A charger's sprung contact presses on this part whenever the vehicle docks, and 60 A at 48 V flows through it. It lies in an insulating frame, in a pocket of 54.6 × 68.6 mm with 9.3 mm corners, 7 mm deep. From the pocket's centre, the frame has M3 threads at (±17, ±23), and an opening behind for a cable lug on an M8 stud at (0, -17). The charger slides a little as it meets the face, so nothing may stand out of it, and the face should stay just below the frame's rim. Contact must stay good for years in a dry hall. Yearly need: 120.

Copper carries the current with hardly any heat: even beside the stud's head, (54 - 18) × 6 mm = 216 mm² is left for 60 A. Bare copper tarnishes, though, and the sliding contact would meet a poor film, so the plate is nickel-plated after milling.

The stud sets the thickness. It is a countersunk M8 screw put in from the front, and its head needs a cone 4.5 mm deep. With 6 mm there is still a land under it, and the face ends 1 mm below the frame's rim.

Four countersunk M3 screws near the corners hold the plate, so the pull of the cable doesn't rock it. All heads end flush, and the charger meets a plain surface.

The outline of 54 × 68 mm with 9 mm corners leaves 0.3 mm all round in the pocket. A 2.5 mm hole goes through above the stud.

CAD program (build123d, mm):

```python
"""Contact plate."""

from build123d import *

CONTACT_PLATE = (54, 68)
CONTACT_HOLES = (34, 46)
CONTACT_STUD = -17
THREADS = {3: (0.5, 3.4, 5.5, 5.7, 6.72, 2.5), 4: (0.7, 4.5, 7, 7.6, 8.96, 3), 5: (0.8, 5.5, 8.5, 9.5, 11.2, 4), 6: (1, 6.6, 10, 10.5, 13.44, 5),
           8: (1.25, 9, 13, 14, 17.92, 6), 10: (1.5, 11, 16, 17.5, 22.4, 8), 12: (1.75, 13.5, 18, 21, 26.88, 10)}
UP = (0, 0, 1)
DOWN = (0, 0, -1)
EAST = (1, 0, 0)
NORTH = (0, 1, 0)
CUT = Mode.SUBTRACT
BASED = (Align.CENTER, Align.CENTER, Align.MIN)


def facing(point, way):
    """A place at the point, with its z along the way."""
    return Location(Plane(Vector(point), x_dir=EAST if abs(way[2]) > 0.99 else Vector(UP).cross(Vector(way)), z_dir=way))


def corners(w, h, x=0, y=0):
    return [(x + sx * w / 2, y + sy * h / 2) for sx in (-1, 1) for sy in (-1, 1)]


def level(points, z):
    return [(x, y, z) for x, y in points]


def figure(points):
    """A sketch through (u, v) or (u, v, corner radius)."""
    with BuildSketch() as sketch:
        turn = sum(a[0] * b[1] - a[1] * b[0] for a, b in zip(points, [*points[1:], points[0]]))
        Polygon(*[p[:2] for p in points[::1 if turn > 0 else -1]], align=None)
        for u, v, *radius in points:
            if radius and radius[0] > 0:
                fillet(sketch.vertices().sort_by_distance((u, v, 0))[0], radius[0])
    return sketch.sketch


def prism(sketch, axis, start, end, mode=Mode.ADD):
    """Extrudes a sketch along "x" (drawn in y, z), "y" (drawn in x, z) or "z"."""
    plane = {"x": Plane.YZ.offset(start), "y": Plane.XZ.offset(-start), "z": Plane.XY.offset(start)}[axis]
    sketch = figure(sketch) if isinstance(sketch, list) else sketch
    return extrude(plane * sketch, amount=end - start, dir={"x": EAST, "y": NORTH, "z": UP}[axis], mode=mode)


def oblong(u0, u1, v0, v1, r=0):
    return [(u0, v0, r), (u1, v0, r), (u1, v1, r), (u0, v1, r)]


def centred(w, h, r=0, u=0, v=0):
    return oblong(u - w / 2, u + w / 2, v - h / 2, v + h / 2, r)


def rods(points, d, length, way=UP, mode=Mode.ADD):
    with Locations(*[facing(p, way) for p in points]):
        Cylinder(d / 2, length, align=BASED, mode=mode)


def holes(points, d, depth, way=DOWN):
    rods(points, d, depth, way, CUT)


def cones(points, wide, narrow, way=DOWN):
    with Locations(*[facing(p, way) for p in points]):
        Cone(wide / 2, narrow / 2, (wide - narrow) / 2, align=BASED, mode=CUT)


def clear(points, size, depth, way=DOWN):
    holes(points, THREADS[size][1], depth, way)


def sunk(points, size, depth, way=DOWN):
    clear(points, size, depth, way)
    cones(points, THREADS[size][4], THREADS[size][1], way)


with BuildPart() as plate:
    prism(centred(*CONTACT_PLATE, 9), "z", 0, 6)
    sunk(level(corners(*CONTACT_HOLES), 6), 3, 6)
    sunk([(0, CONTACT_STUD, 6)], 8, 6)
    holes([(0, CONTACT_STUD + 13, 6)], 2.5, 6)

result = plate.part
```
